A robot writes with a calligraphy brush, and this piece carries the brush's clamp below a cross bar on the wrist. From the bar's underside, the clamp's two jaws hang 81 mm down, and the brush tip is 228 mm down. Two M4 screws, 14 mm apart, come 8 mm in from the bar, and two more at the same spacing come 6 mm up from the jaws. The brush runs parallel, 12 mm in front of the screws' plane, with a handle of up to 10 mm; its top end must stop 6 mm below the bar. Writing pushes the tip sideways with 3 N, and this piece may add no more than 0.1 mm to the tip's movement. We make 4,000 holders a year.

Flat bar does the job: 24 × 10 mm 6061-T6, sawn to 81 mm, tapped at both ends.

Stiffness sets the 10 mm thickness. The tip moves by F × (228³ − 147³) ÷ 3EI, which at 3 N and a second moment of 2,000 mm⁴ is 0.06 mm. An 8 mm bar would give 0.12 mm, over the limit. A much thicker one would crowd the brush: a 10 mm handle now clears the front by 2 mm.

The 24 mm width holds the M4 threads 7 mm either side of the middle. All four are 11 mm deep, so either end takes either pair of screws.

A 4 mm cross hole, 4 mm below the top end, takes a pressed pin that stands out over the brush. The pin's underside is the 6 mm stop. It passes between the two threads, with 3 mm of metal on each side.

CAD program (build123d, mm):

```python
"""Stem. z = 0 at its lower end, on the jaws, and the brush runs on the +x side. BRUSH_TOP and CLAMP_Z count from the cross bar's upper face."""

import math
from build123d import *

DOWEL_PRESS = 0.02
PITCH = {2: 0.4, 2.5: 0.45, 3: 0.5, 4: 0.7, 5: 0.8, 6: 1}
DRILL_POINT = 0.3  # height of a 118 degree point, in diameters
BAR_THICK = 10
STEM_WIDTH, STEM_THICK, STEM_LENGTH, STEM_SCREW_Y = 24, 10, 81, 7
BRUSH_TOP = -16
STOP_PIN_D = 4
CLAMP_Z = -BAR_THICK - STEM_LENGTH


def traced(points):
    """A profile's points (r, z) with its rounded corners (r, z, radius) worked out: (r, z, centre of the arc that ends there, or None)."""
    path = []
    for k, point in enumerate(points):
        if len(point) == 2:
            path.append((*point, None))
            continue
        corner = Vector(*point[:2])
        back, on = ((Vector(*points[k + way][:2]) - corner).normalized() for way in (-1, 1))
        half = math.radians(back.get_angle(on)) / 2
        start, end = (corner + way * (point[2] / math.tan(half)) for way in (back, on))
        centre = corner + (back + on).normalized() * (point[2] / math.sin(half))
        path += [(start.X, start.Y, None), (end.X, end.Y, (centre.X, centre.Y))]
    return path


def outline(points, plane=Plane.XZ):
    """A closed sketch through a profile's points."""
    path = traced(points)
    with BuildSketch(plane) as sketch:
        with BuildLine():
            for a, b in zip(path, path[1:] + path[:1]):
                start, end = Vector(*a[:2]), Vector(*b[:2])
                if b[2]:
                    centre = Vector(*b[2])
                    ThreePointArc(start, centre + ((start + end) / 2 - centre).normalized() * (start - centre).length, end)
                else:
                    Line(start, end)
        make_face()
    return sketch.sketch


def tool_shape(points):
    """What a drill, reamer or tap leaves, from its profile: the mouth is at the origin, and the hole goes toward -z."""
    with BuildPart() as hole:
        revolve(outline([(0, points[0][1]), *points] + ([] if points[-1][0] == 0 else [(0, points[-1][1])])), Axis.Z)
    return hole.part


def tap_drill(d):
    return d - PITCH[d]


def tapped_depth(d, thread):
    """How deep a blind tapped hole is drilled."""
    return thread + 3 * PITCH[d]


def tapped(d, thread):
    core, deep = tap_drill(d), tapped_depth(d, thread)
    return tool_shape([(d / 2, 0), (d / 2, -thread), (core / 2, -thread), (core / 2, -deep), (0, -deep - DRILL_POINT * core)])


def through(d, depth):
    return tool_shape([(d / 2, 0), (d / 2, -depth)])


def cut(shape, places):
    """Takes a shape out of the part that is being built, at each place."""
    add([place * shape for place in places], mode=Mode.SUBTRACT)


STEM_THREAD = 11
STEM_SCREWS = [(0, -STEM_SCREW_Y), (0, STEM_SCREW_Y)]
STEM_HOLES = [Pos(x, y, z) * Rot(turn, 0, 0) for z, turn in ((STEM_LENGTH, 0), (0, 180)) for x, y in STEM_SCREWS]
STOP_PIN = Pos(STEM_THICK / 2, 0, BRUSH_TOP + STOP_PIN_D / 2 - CLAMP_Z) * Rot(0, 90, 0)  # where it leaves the stem

with BuildPart() as part:
    Box(STEM_THICK, STEM_WIDTH, STEM_LENGTH, align=(Align.CENTER, Align.CENTER, Align.MIN))
    cut(tapped(4, STEM_THREAD), STEM_HOLES)
    cut(through(STOP_PIN_D - DOWEL_PRESS, STEM_THICK), [STOP_PIN])

result = part.part
```
